A flat heater pad on the back of a vacuum oven gives 100 W at 220 V. This part carries its resistance wire inside the pad. Positions in mm from the pad's centre, with the terminals at the x −160 end.
- Wire: 16.7 m of FeCrAl, 0.25 thick, wound round this part from end to end. About 315 at each end of the wire is taken up by the runs to the terminals and the crossing in the middle.
- A frame surrounds it, with a window 310 × 90. A tongue 17 wide, rooted at the terminal end, runs along the frame's middle from x −146.5 to 128.5 and shields the clamping studs.
- The terminals fill the window as far as x −149.
- Height for this part with wire on both faces: 1.0.
- Neighbouring turns must never touch. The wire may reach 400 °C (estimated).
- Once wound, this part is hot pressed into the pad with mica cement for 700 °C, which beds every turn.
- 800 a year.

The card has to store 16.7 m of live wire in a space 1 mm high. Wire on both faces takes 2 × 0.25 mm, which leaves 0.5 mm for the card. Mica insulates at 400 °C in that thickness.

The frame's tongue makes it a fork: two arms 35.9 mm wide, joined at the end away from the terminals, with 0.3 mm of play along tongue and frame. Each arm carries 14 turns between notch floors 286 mm apart. That gives 28 × 2 × 287 mm, plus 2 × 315, or 16.7 m. With 13 turns an arm the card would be about 312 mm long and not fit the 310 mm window. At 14 it also stays 14.7 mm clear of the terminals.

Notches 0.8 mm wide and 1.5 deep, at 2.1 mm pitch, hold every turn at both ends of the card. The teeth between them are 1.3 mm wide and keep the wires apart there. Along the 286 mm between, the cement has to hold them: a wire that grows only 0.1 mm more than the card could bow about 3 mm sideways and touch the next. Laser cutting puts no force on such narrow teeth and needs no die for 800 cards.

The part in FreeCAD (millimetres):

```python
"""Back mica card."""

import math
import FreeCAD as App
import Part
from FreeCAD import Vector

VOLTS, RESISTIVITY = 220, 1.42e-3  # ohm mm, FeCrAl 25/5
PAD_W = 100
LONG_PAD = 380
SHORT_PAD = 320
PAD_STUDS = 4
MICA_T = 0.5
MICA_RIM = 5
MICA_TONGUE = 17
MICA_R = 3
WIRE_D = 0.25
WRAP_R = 0.3
TAG_T = MICA_T + WIRE_D
ZONES = {  # a pad's length and watts, and the turns on each arm of its card with their pitch
    "Top": (LONG_PAD, 110, 11, 2.8), "Bottom": (LONG_PAD, 240, 5, 6), "Side": (SHORT_PAD, 175, 8, 3.8), "Back": (SHORT_PAD, 100, 14, 2.1),
}
WIRE_LANE = 11
CARD_NOTCH = (0.8, 1.5)
CARD_PLAY = 0.3
TAG_IN = 9


def plate_studs(length):
    return [((k + 0.5) * length / PAD_STUDS - length / 2, 0) for k in range(PAD_STUDS)]


def winding(zone):
    """The floors of a card's near and far notches (x), and its rows of notches (y) from the edge inward. The turns are as long as the pad's watts ask."""
    length, watts, turns, pitch = ZONES[zone]
    wire = VOLTS ** 2 / watts * math.pi * WIRE_D ** 2 / 4 / RESISTIVITY
    far = length / 2 - MICA_RIM - CARD_PLAY - CARD_NOTCH[1]
    tail = far + length / 2 - TAG_IN + WIRE_LANE
    span = round((wire / 2 - tail) / (2 * turns) - TAG_T - (math.pi - 2) * WRAP_R)
    return far - span, far, [WIRE_LANE + k * pitch for k in range(turns, -1, -1)]


zone = "Back"

(near, far, rows), (wide, deep) = winding(zone), CARD_NOTCH
side, gap = PAD_W / 2 - MICA_RIM - CARD_PLAY, MICA_TONGUE / 2 + CARD_PLAY
half = [(far + deep, side), (near - deep, side), (near - deep, gap), (plate_studs(ZONES[zone][0])[-1][0] + gap, gap)]

points = [Vector(x, s * y, 0) for s in (1, -1) for x, y in half[::s]]
card = Part.Face(Part.makePolygon(points + points[:1])).extrude(Vector(0, 0, MICA_T))
corners = [e for e in card.Edges if abs(e.CenterOfMass.z - MICA_T / 2) < 1e-6]
card = card.makeFillet(MICA_R / 2, corners)

notches = [
    Part.makeBox(2 * deep, wide, MICA_T, Vector(x - deep, s * y - wide / 2, 0))
    for x in (near - deep, far + deep) for s in (1, -1) for y in rows
]

result = card.cut(notches)
Part.show(result)
```
